Every gripper that a customer fits to our robot bolts to this piece. It joins the last reducer's turning output plate to the tool.

Tool side, to ISO 9409-1-125-6-M10: 160 outside, 80 H7 bore, six M10 threads on a 125 circle at 30°, 90° and so on, and a 10 mm dowel on the same circle at 0°.

Reducer side: the output plate is 136 across and stands 5 mm proud of the still casing, which is 160 across. It has twelve M8 threads on a 100 circle, the first at 15°. The tool face may lie at most 20 mm in front of the plate.

Peak loads are 1,900 N m of twist and 3,400 N m of tilt. Nothing may stand out of the tool face but the dowel. We build 4,000 a year.

The tool face lies 15 mm in front of the output plate, which gives the M10 threads 1.5 diameters of steel. A recess 136 wide and 4 deep centres the flange on the plate. Since the plate stands 5 proud, the rim clears the still casing by 1 mm.

Twelve M8 screws of class 12.9 hold it. At about 30 kN of preload each, friction carries 12 × 30 × 0.15 × 0.05 = 2.7 kN m, against 1.9 of twist. Tilt pulls at the worst screw with 4 × 3,400 / (12 × 0.1) = 11 kN. That is well under the preload, so the faces stay shut and the screw itself feels only a small part of it.

The heads sit in counterbores 14 wide and 8.5 deep, so they end 0.5 below the tool face. That leaves 6.5 mm of metal under them, and customers' threads are used again and again, so I choose 42CrMo4 over mild steel.

The piece is round with a stepped bore, so it is turned, and the holes are then made on a mill.

CAD program (CadQuery, mm):

```python
"""Tool flange. z = 0 is the back of the rim, the output plate's face lies at z = 4, and the tool face is on top at z = 19."""

import cadquery as cq

LEAD_IN = 0.5
PILOT_DEPTH = 4
CLEAR = {8: 9}
CARRIER = 136
TOOL_DIAMETER, TOOL_CIRCLE, TOOL_BORE, TOOL_THICK = 160, 125, 80, 15  # ISO 9409-1-125-6-M10
FLANGE_LENGTH = TOOL_THICK + PILOT_DEPTH

outside, pilot, bore = TOOL_DIAMETER / 2, CARRIER / 2, TOOL_BORE / 2

# The ring, with a lead-in on each outer corner and a larger chamfer at the tool face
flange = (
    cq.Workplane("XZ")
    .polyline([
        (outside - LEAD_IN, 0),
        (outside, LEAD_IN),
        (outside, FLANGE_LENGTH - 1),
        (outside - 1, FLANGE_LENGTH),
        (bore + LEAD_IN, FLANGE_LENGTH),
        (bore, FLANGE_LENGTH - LEAD_IN),
        (bore, PILOT_DEPTH + LEAD_IN),
        (bore + LEAD_IN, PILOT_DEPTH),
        (pilot, PILOT_DEPTH),
        (pilot, LEAD_IN),
        (pilot + LEAD_IN, 0),
    ])
    .close()
    .revolve(360, (0, 0, 0), (0, 1, 0))
)

# Carrier bolts
flange = (
    flange.faces(">Z").workplane(origin=(0, 0, 0))
    .polarArray(50, 15, 360, 12)
    .cboreHole(CLEAR[8], 14, 8.5)
)

# Tool threads, M10
flange = (
    flange.faces(">Z").workplane(origin=(0, 0, 0))
    .polarArray(TOOL_CIRCLE / 2, 30, 360, 6)
    .hole(10)
)

# Tool dowel, reamed, with the drill's point at the bottom
dowel = (
    cq.Workplane("XZ", origin=(TOOL_CIRCLE / 2, 0, FLANGE_LENGTH))
    .polyline([(0, 0), (5, 0), (5, -10), (0, -10 - 0.3 * 9.85)])
    .close()
    .revolve(360, (0, 0, 0), (0, 1, 0))
)

result = flange.cut(dowel)
```
